A lift arm above a mower's deck, which it carries, hangs on a pin through the machine's side plate. The pin is clamped to the arm and turns with it by 42° in two bronze bushes of 16 mm bore. We need 800 a year.

From the plate's outer face: the outer bush's flange ends 3 mm outboard, and the inner one's 35 mm inboard. Leave 0.3 mm of play at each. The arm comes next inboard, 8 mm thick with a 12.2 mm hole, and then an M12 nut, 6 mm high. A tie rod pulls on the arm with up to 500 N, 30 mm inboard of the arm's outer face. The track's edge runs 19 mm outboard of the plate, so the pin goes in before the track. A fitter must be able to hold it from the nut's side.

The arm has to be clamped hard while the pin stays free in its bushes, so this is a shoulder pin. Between head and shoulder it measures 38.6 mm: 38 mm across the flanges and 0.3 mm of play at each end. The nut draws the arm against the shoulder, not against the bush.

It is turned from C45. The shank is 15.95 mm, for the 16 mm bushes. The tie rod's pull gives 500 × 30 = 15 N m at the shoulder. Even if the M12 core took it all, with no help from the clamping, that is 160 MPa.

The head is 24 mm across and only 3 mm high, which leaves nearly 13 mm to the track. It is plain and round, so the threaded end has a 5 mm hexagon socket to hold the pin while the nut turns. The 17 mm stub takes arm and nut with 3 mm over.

The part in CadQuery (millimetres):

```python
"""Rear pin."""

import math

import cadquery as cq

HALF = 300
PLAY = 0.3
REAR_BOSS_L = 32
BUSH_FLANGE = 3
CHEEK_IN = HALF + BUSH_FLANGE + PLAY
REAR_ARM_OUT = HALF - REAR_BOSS_L - BUSH_FLANGE - PLAY
PIN_LEAD = 0.8
PIN_SHOULDER = 0.25
PIN_SOCKET = {12: (5, 6), 8: (4, 4)}  # hexagon socket in the threaded end, to hold a round-headed pin: across flats, depth
REAR_PIN = (24, 3, 15.95, CHEEK_IN - REAR_ARM_OUT, 12, 17)


def shoulder_pin(head, high, shank, length, thread, stub):
    """The head's underside lies on z = 0; a lock nut draws the shoulder against a plate or a washer."""
    pin = (
        cq.Workplane("XY").circle(head / 2).extrude(high)
        .union(cq.Workplane("XY").circle(shank / 2).extrude(-length))
        .faces("<Z").edges().chamfer(PIN_SHOULDER)
        .union(cq.Workplane("XY").circle(thread / 2).extrude(-length - stub))
        .faces("<Z or >Z").edges().chamfer(PIN_LEAD)
    )
    flats, deep = PIN_SOCKET[thread]
    end = cq.Workplane("XY", origin=(0, 0, -length - stub))
    return (
        pin
        .cut(end.polygon(6, flats / math.cos(math.pi / 6)).extrude(deep))
        .cut(end.circle(flats / 2 - 0.05).extrude(deep + 1.5))
    )


result = shoulder_pin(*REAR_PIN)
```
